- Job: one of two upright side members that carry the overhead beam of a wafer polisher. The front below the beam stays open.
- Datum: y runs back from the platen's axis, z up from the deck.
- Neighbours: deck at z 0; overhead plate, top at z 700.4, to be carried from y -355 to the column; column from y 521.9 to 826.5; lid at z 1113.1, with one M5 screw at y -300.
- Two latch guides: spigot 31.85, at y ±190.9, z 1004.1, each with four M6 on a 52 circle.
- Lines pass at (740, 440) and (450, 840), 100 across, with edge trim or a gland plate, and at (0, 738), 40 across. Hands reach in at y -120 and 240, z 870.
- Load: 1,472 N upward at y 0. The 2,000 kg machine hangs from four 30 mm shackle pins, two here at y -100 and 440; two of the four may carry it all.
- 80 a year.

The load is small, but the member has to carry it 522 mm forward of its column without bending much. I cut it as one L from 15.88 mm S235 plate, so there is no welded joint at the inner corner. Plasma cutting suits this thickness and number.

The beam is 412.7 mm deep and the column 304.6 mm. The weakest column section runs through the 100 mm line hole. There 1,472 N at a lever of 642 mm gives under 7 MPa. Lifting asks more: if two pins carry the machine, 9,810 N on the front one, at a lever of 742 mm, gives 52 MPa in the same section. S235 yields at 235 MPa, so stiffness still sets the size.

The shackle holes are 32 mm, centred 45 mm below the top edge. That leaves 29 mm of steel above each. If two pins carry the machine, 9,810 N over 2 × 29 × 15.88 mm² is 11 MPa in shear.

Two 140 mm holes let a hand in. No trim covers their edges, and as cut these are sharp enough to hurt an arm. So I break them by 0.3 mm on both faces. Before the part is made, its drawing must give this as the least. The latch seats are 32 mm bores with four M6 threads each. Their spigots have only 0.15 mm of play, which plasma cannot hold, so the seats are cut small and bored to size. The lid's M5 thread goes 14 mm into the top edge.

The model, in OpenSCAD:

```openscad
// Web. One side of the column and of the overhead beam.

$fn = 96;
eps = 0.01;

BLIND = 14;
BACK = 930;
DECK = 1020;
HOOD = 1695;
TOP = 2135;
COLUMN = 520;
SKIN = 1.9;
EAVES = TOP - SKIN;
TUBE = 76.2;
SILL = 25.4;
WEB_T = 15.88;
HEAD_PLATE_T = 25.4;
FRAME_BACK = BACK - SKIN - SILL;
HEAD_PLATE = HOOD + HEAD_PLATE_T;
WEB_FRONT = -355;
WEB_BACK = FRAME_BACK - TUBE;
SHACKLE_YS = [-100, 440];
SHACKLE_D = 32;
SHACKLE_DROP = 45;
HAND_HOLES = [[-120, 1890], [240, 1890]];
HAND_HOLE_D = 140;
BREAK = 0.3;  // at least, on the edges that an arm meets
LID_WEB_SCREW_Y = -300;
LID_WEB_SCREW_D = 5;
HEAD_CIRCLE = 540;
LIFT = 155;
HEAD_XY = HEAD_CIRCLE / 2 * cos(45);
YOKE_Z = 1886;
YOKE_CAP_T = 7.94;
BOLT_FLAT = 7;
BOLT_GAP = 2;
BOLT_Z = YOKE_Z - YOKE_CAP_T + LIFT - BOLT_GAP - BOLT_FLAT;
LATCH_SPIGOT_D = 32;
LATCH_BOLT_R = 26;
LATCH_THREAD_D = 6;
VALVES_Y = 450;
HOSE_HOLE_Z = 1860;
RISER_Y = 740;
CABLE_HOLE_Z = 1460;
WEB_HOLES = [[RISER_Y, CABLE_HOLE_Z], [VALVES_Y, HOSE_HOLE_Z]];
WEB_HOLE_D = 100;
LEAK_HOLE_Z = 1758;
LEAK_HOLE_D = 40;

function circle_of(radius, count, start = 0) =
    [for (k = [0 : count - 1]) let (a = start + 360 * k / count) radius * [cos(a), sin(a)]];

module circles(points, d) {
    for (p = points)
        translate(p) circle(d = d);
}

LATCH_SCREWS = circle_of(LATCH_BOLT_R, 4, 45);
LATCH_SEATS = [for (y = [-HEAD_XY, HEAD_XY]) [y, BOLT_Z - DECK]];

beam = HEAD_PLATE - DECK;
top = EAVES - DECK;
throat = COLUMN + SKIN;

// The side view: y across, z up from the deck.
module profile() {
    difference() {
        polygon([
            [throat, 0], [WEB_BACK, 0], [WEB_BACK, top],
            [WEB_FRONT, top], [WEB_FRONT, beam], [throat, beam]
        ]);
        translate([0, -DECK]) {
            circles(HAND_HOLES, HAND_HOLE_D);
            circles(WEB_HOLES, WEB_HOLE_D);
            circles([[0, LEAK_HOLE_Z]], LEAK_HOLE_D);
        }
        circles(LATCH_SEATS, LATCH_SPIGOT_D);
        for (seat = LATCH_SEATS)
            translate(seat) circles(LATCH_SCREWS, LATCH_THREAD_D);
        // the machine is lifted here, with its lid off
        circles([for (y = SHACKLE_YS) [y, top - SHACKLE_DROP]], SHACKLE_D);
    }
}

// What is cut from the edges of the hand holes, on both faces; it lies flat, like the profile.
module hand_hole_breaks() {
    wide = HAND_HOLE_D + 2 * (BREAK + eps);
    narrow = HAND_HOLE_D - 2 * eps;
    for (p = HAND_HOLES)
        translate([p[0], p[1] - DECK, 0]) {
            translate([0, 0, -eps])
                cylinder(d1 = wide, d2 = narrow, h = BREAK + 2 * eps);
            translate([0, 0, WEB_T - BREAK - eps])
                cylinder(d1 = narrow, d2 = wide, h = BREAK + 2 * eps);
        }
}

module web() {
    difference() {
        rotate([90, 0, 90]) linear_extrude(WEB_T) profile();
        translate([WEB_T / 2, LID_WEB_SCREW_Y, top - BLIND])
            cylinder(d = LID_WEB_SCREW_D, h = BLIND + eps);
        rotate([90, 0, 90]) hand_hole_breaks();
    }
}

web();
```
